A wheeled cart carries a tall screen mast on a flange at the top of its front frame wall, and this piece props that flange on each side. Take the corner where the wall's outer face meets the base plate as the datum. The flange's underside is 182 mm up and reaches 45 mm out from the wall, with an inner bend radius of 5 mm. Wall, flange and base plate are 5 mm mild steel. Across the cart there is 25 mm of room, between a row of switchgear and a castor's housing. A 150 N shove at the mast's top, 1.02 m above the flange, brings 153 N m fore and aft, half of it to each side. The cart works indoors; 400 pieces are needed a year.

Half the mast's moment, 77 N m, has to get from the flange down to the base plate. A flat web in the plane of that moment does it with the least metal, so the piece is laser-cut from 5 mm S235, the frame's own steel and thickness, and welded in.

It fills the whole height of 182 mm and supports the flange right out to its edge. The outer edge runs straight down for 87 mm and then tapers slightly to a 40 mm foot. The foot is the narrowest full section: 5 × 40² / 6 = 1,333 mm³. It lies 182 mm below the flange, so the shove's lever there is 1.20 m and each side's half of the moment 90 N m, which gives 68 MPa even if the wall beside it helps nothing. S235 yields at 235 MPa.

The top inner corner is cut off by 6 mm, so that the web passes the flange's 5 mm bend and sits flat on both faces. There are no holes, and the same piece fits left and right.

CAD program (OpenSCAD, mm):

```openscad
// Gusset. It stands on the base plate against the front bulkhead, and passes the bend under its flange.
//
// The corner where the wall's outer face meets the base plate is at x = -327, y = 25; y is up, and -x points out from the wall.

$fn = 96;

FRAME_T = 5;
GROUND_CLEARANCE = 20;
FLOOR_Z = 212;
BASE_TOP = GROUND_CLEARANCE + FRAME_T;
BULKHEAD_X = 322;
FLANGE_X = 372;
GUSSET_FOOT = 40;
RAIL_WINDOW_TOP = 120;

face = -BULKHEAD_X - FRAME_T;
top = FLOOR_Z - FRAME_T;

module gusset() {
    linear_extrude(height = FRAME_T, center = true)
        polygon([
            [face - GUSSET_FOOT, BASE_TOP],
            [face, BASE_TOP],
            [face, top - 6],
            [face - 6, top],
            [-FLANGE_X, top],
            [-FLANGE_X, RAIL_WINDOW_TOP]
        ]);
}

gusset();
```
